- Keeps a thin plastic upper skin from buckling across the centre of a drone's wing, and holds the ribs at their spacing.
- It runs spanwise at y −230, under the skin. The skin's inside is 96 mm above the chord plane at the centreline and falls to about 59 mm at x ±735.
- It crosses six upright ribs, 3 mm thick, at x ±172, ±400 and ±640. Each rib has a slot 9 mm deep in its upper edge for it.
- Hatch fixings occupy the skin's inside from x ±746 outwards.
- The next stringer is 65 mm ahead.
- Load: compression from wing bending, shared with the skin.
- 24 a year.

A straight strip would have to be bent down by 37 mm at both ends and would push the skin up there. So the stringer is laser-cut from flat 1.5 mm plywood to the skin's own curve, and lies on it without stress.

What stops a skin from buckling is depth, not thickness: the strip is 18 mm deep and stands on edge, so it is stiff just where the skin wants to bulge.

At each rib it is notched from below to half its depth. The 9 mm that remain drop into the rib's slot, and both tops end flush under the skin. The notches are 3.3 mm wide, which leaves a bond line on either side of the rib and fixes the spacing. The stringer is 1470 mm long and ends 11 mm short of the hatch fixings.

CAD program (FreeCAD, mm):

```python
"""Rear centre stringer. The result lies flat: x runs along the span, y is the height above the chord plane, and z points aft from the wing's y -230."""

import math

import FreeCAD as App
import Part
from FreeCAD import Vector

BOND = 0.15
LAND = 0.3  # half the inside depth of a trailing edge
WING_JOINT_X = 950
CENTRE = [(0, 181, -1500, -90, 96, 75, 4.4), (100, 181, -1440, -90, 95, 75, 4.1), (200, 180, -1260, -90, 91, 74, 3.3), (300, 180, -1000, -88, 86, 73, 2.7), (430, 179, -750, -85, 80, 72, 2.2),
          (565, 178, -584, -81, 75, 71, 1.9), (685, 177, -512, -78, 72, 70, 1.75), (850, 176, -465, -76, 69, 69, 1.7), (950, 175, -452, -75, 68, 68, 1.7), (1000, 174, -447, -74, 67, 67, 1.7)]


def curve(rows, at):
    """The row at that station, on smooth curves through the given rows that never overshoot them."""
    k = min(max(sum(r[0] <= at for r in rows) - 1, 0), len(rows) - 2)
    rate = lambda j, i: (rows[j + 1][i] - rows[j][i]) / (rows[j + 1][0] - rows[j][0])

    def slope(j, i):
        p, q = rate(max(j - 1, 0), i), rate(min(j, len(rows) - 2), i)
        return 2 * p * q / (p + q) if p * q > 0 else 0

    h = rows[k + 1][0] - rows[k][0]
    t = (at - rows[k][0]) / h
    return [(1 + 2 * t) * (1 - t) ** 2 * rows[k][i] + t * (1 - t) ** 2 * h * slope(k, i) + t * t * (3 - 2 * t) * rows[k + 1][i] + t * t * (t - 1) * h * slope(k + 1, i) for i in range(1, len(rows[0]))]


def steps(first, last, count):
    return [first + (last - first) * k / count for k in range(count + 1)]


def foil_height(y, front, back, crest, high, full):
    """Height of an aerofoil over its chord: an elliptic nose, then a convex run to the trailing edge."""
    if y >= crest:
        return high * math.sqrt(max(1 - ((y - crest) / (front - crest)) ** 2, 0))
    return LAND + (high - LAND) * (1 - ((crest - y) / (crest - back)) ** full)


def foil(front, back, crest, above, below, full, count=10):
    """An aerofoil as one run of points, from the trailing edge under the chord, round the nose and back."""
    ys = [front - (front - back) * (1 - math.cos(0.6 * math.pi * t)) / (1 - math.cos(0.6 * math.pi)) for t in steps(0, 1, count)]
    return [(y, -foil_height(y, front, back, crest, below, full)) for y in ys[:0:-1]] + [(y, foil_height(y, front, back, crest, above, full)) for y in ys]


def grown(outline, at, grow):
    """The outline at a station, moved out by a wall measured square to the surface."""
    run, before, after = outline(at), outline(at - 0.5), outline(at + 0.5)
    ring = [run[0], *run, run[-1]]
    points = []
    for k, (u, v) in enumerate(run):
        du, dv = ring[k + 2][0] - ring[k][0], ring[k + 2][1] - ring[k][1]
        nu, nv = dv / math.hypot(du, dv), -du / math.hypot(du, dv)
        su, sv = after[k][0] - before[k][0], after[k][1] - before[k][1]
        out = grow * math.hypot(1, su * nu + sv * nv)
        if k in (0, len(run) - 1):  # mitred with the blunt edge
            aside = 0.7 * grow * math.copysign(math.hypot(1, su), nu)
            points.append((u + aside, v + (out - aside * nu) / nv))
        else:
            points.append((u + out * nu, v + out * nv))
    return points


def wire(run, x):
    """A spline through the run, closed by a straight edge."""
    points = [Vector(x, u, v) for u, v in run]
    spline = Part.BSplineCurve()
    spline.interpolate(Points=points, Parameters=[float(k) for k in range(len(points))])
    return Part.Wire([spline.toShape(), Part.makeLine(points[-1], points[0])])


def body(outline, stations, grow):
    """A loft of the outline along x. It is the forming tool's surface at grow 0."""
    return Part.makeLoft([wire(grown(outline, at, grow), at) for at in stations], True, False, False, 8)


FAR = 3000


def centre_row(x):
    return curve([(-r[0], *r[1:]) for r in CENTRE[:0:-1]] + CENTRE, x)


def centre_outline(x):
    return foil(*centre_row(x), count=12)


def centre_height(x, y, side):
    front, back, crest, above, below, full = centre_row(x)
    return side * foil_height(max(y, back), front, back, crest, above if side > 0 else below, full)


def centre_body(grow):
    xs = [r[0] for r in CENTRE if r[0] != WING_JOINT_X]
    return body(centre_outline, [-x for x in xs[:0:-1]] + xs, grow)


THIN_PLY = 1.5
PLY = 3
CENTRE_STRINGER = 18
CENTRE_STRINGERS_Y = {"Front": -100, "Middle": -165, "Rear": -230}
CENTRE_STRINGER_X = 735
BAY_RIB_X = 172
CENTRE_RIBS_X = (400, 640, 947)


def cut_through(shape, y):
    """The section of the shape at y, laid flat with its height along y."""
    corners = [(-FAR, -FAR), (FAR, -FAR), (FAR, FAR), (-FAR, FAR), (-FAR, -FAR)]
    sheet = Part.Face(Part.makePolygon([Vector(u, y, v) for u, v in corners]))
    section = max(shape.common(sheet).Faces, key=lambda f: f.Area)
    return section.translated(Vector(0, -y, 0)).rotated(Vector(0, 0, 0), Vector(1, 0, 0), -90)


def within(u0, u1, v0=-FAR, v1=FAR):
    corners = [(u0, v0), (u1, v0), (u1, v1), (u0, v1), (u0, v0)]
    return Part.Face(Part.makePolygon([Vector(u, v, 0) for u, v in corners]))


def flat(face, thickness=PLY):
    return face.translated(Vector(0, 0, -thickness / 2)).extrude(Vector(0, 0, thickness))


def stringer_notch(u, top, depth):
    return within(u - PLY / 2 - BOND, u + PLY / 2 + BOND, top - 2 * depth, top - depth / 2)


y = CENTRE_STRINGERS_Y["Rear"]

section = cut_through(centre_body(-BOND), y - THIN_PLY / 2)
profile = section.cut(section.translated(Vector(0, -CENTRE_STRINGER, 0)))
profile = profile.common(within(-CENTRE_STRINGER_X, CENTRE_STRINGER_X, 0))
for x in (BAY_RIB_X, *CENTRE_RIBS_X[:2]):
    for side in (1, -1):
        profile = profile.cut(stringer_notch(side * x, centre_height(x, y, 1), CENTRE_STRINGER))

result = flat(profile.Faces[0], THIN_PLY)
Part.show(result)
```
